The two rear casters of a bed robot sit on a cross beam that rocks about a lengthwise pin, so that both wheels stay on the floor. This part hangs under the frame and holds the pin. The pin's axis is the datum.

- Pin: steel, 34.95 mm across and 128 long. It must not turn or creep, and comes out for service.
- Mounting plate above: underside 58 mm over the axis, 80 mm wide lengthwise. M8 screws come down through it 25 mm before and behind the middle, 50 mm to each side.
- The beam's two side plates straddle this part. Thrust rings of 50 mm outside diameter run against its front and back faces, which are 80 mm apart.
- The beam's cross members begin 154 mm to each side.
- Two damper lugs hang 20 mm down under the plate's front edge. They begin 68 mm to each side, and this part must stay between them.
- Load: 1.2 kN upward, and 2.4 kN over bumps.
- Light weight is welcome. Five are needed a year.

Bore, top face and both thrust faces must be true to each other, so this is one block of 6061-T6, milled all over and then anodised. It is 80 mm long and 130 wide, and reaches from 35 mm below the axis to the plate 58 above.

The pin sits in a 35 mm H7 bore over the full length. Even a bump presses only 2,400 / (35 × 80) = 0.9 MPa on it. Two M8 set screws from below, 20 mm either side of the middle, keep it from turning; the 17.5 mm of metal under the bore gives them thread.

The plate's screws enter four threads 20 mm deep, and the width leaves 11 mm of metal beside them. With loads so low, two 34 mm bores beside the pin take out 0.39 kg. They leave 7.5 mm to the pin's bore and 6 mm to the sides, and end well below the threads. The lower corners are cut off by 12 mm.

CAD program (build123d, mm):

```python
"""Beam block. The pin's axis is z, and y points up; the rear thrust face is z = 0."""

from math import radians, tan
from build123d import *

SIDES = (-1, 1)
Y = Vector(0, 1, 0)
Z = Vector(0, 0, 1)
PITCH = {3: 0.5, 4: 0.7, 5: 0.8, 6: 1, 8: 1.25}
FRAME_Z = 310
MOUNT_W = 80
MOUNT_T = 12
MOUNT_Z = FRAME_Z - MOUNT_T
SHAFT_D = 35
BLOCK_UNDER = 35
BEAM_BLOCK_BORE = 34
BEAM_BLOCK_BORE_Y = 42
BEAM_Z = 240
BEAM_BLOCK_W = 130


def at(origin, z=Z, x=None):
    return Plane(origin, x_dir=x, z_dir=z).location


def grid(length, width):
    return [(i * length / 2, j * width / 2) for i in SIDES for j in SIDES]


def outline(corners):
    """A sketch through (x, y) corners; a third number rounds that corner."""
    turning = sum(a[0] * b[1] - a[1] * b[0] for a, b in zip(corners, corners[1:] + corners[:1]))
    with BuildSketch() as shape:
        Polygon(*[c[:2] for c in corners[::1 if turning > 0 else -1]], align=None)
        for c in corners:
            if len(c) > 2:
                fillet(shape.vertices().sort_by_distance((*c[:2], 0))[0], c[2])
    return shape.sketch


def symmetric(half):
    """The corners of an outline from those on one side of x = 0."""
    return half + [(-c[0], *c[1:]) for c in reversed(half)]


def spun(profile):
    """A solid of revolution about z from (radius, z) corners."""
    with BuildPart() as body:
        revolve(Plane.XZ * outline(profile), Axis.Z)
    return body.part


def ring(outside, bore, low, high, edge=0):
    """The profile of a plain ring or rod, with chamfered outer edges if edge is given."""
    r = outside / 2
    rim = [(r - edge, low), (r, low + edge), (r, high - edge), (r - edge, high)] if edge else [(r, low), (r, high)]
    return [(bore / 2, low), *rim, (bore / 2, high)]


def hole(d, depth):
    return spun(ring(d, 0, -depth, 0))


def tapped(size, depth):
    """A blind thread, with the tap drill's run-on and point."""
    r, end = round(size - PITCH[size] + 0.01, 1) / 2, depth + 3 * PITCH[size]
    return spun([(0, 0), (size / 2, 0), (size / 2, -depth), (r, -depth), (r, -end), (0, -end - r / tan(radians(59)))])


def seat(d, depth):
    """A bore for a fit, with its lead-in."""
    return spun([(0, 0), (d / 2 + 0.5, 0), (d / 2, -0.5), (d / 2, -depth), (0, -depth)])


def cut(cutter, places):
    """Takes the cutter out of the part in hand at each place."""
    with Locations(*places):
        add(cutter, mode=Mode.SUBTRACT)


BEAM_BLOCK_SCREWS = grid(50, 100)

half, top = BEAM_BLOCK_W / 2, MOUNT_Z - BEAM_Z
with BuildPart() as block:
    extrude(outline(symmetric([(half - 12, -BLOCK_UNDER), (half, 12 - BLOCK_UNDER), (half, top)])), -MOUNT_W)
    cut(seat(SHAFT_D, MOUNT_W), [(0, 0)])
    cut(hole(BEAM_BLOCK_BORE, MOUNT_W), [(s * BEAM_BLOCK_BORE_Y, 0) for s in SIDES])
    cut(tapped(8, 20), [at((y, top, x - MOUNT_W / 2), Y) for x, y in BEAM_BLOCK_SCREWS])
    cut(hole(8, BLOCK_UNDER), [at((0, -BLOCK_UNDER, s * 20 - MOUNT_W / 2), -Y) for s in SIDES])

result = block.part
```
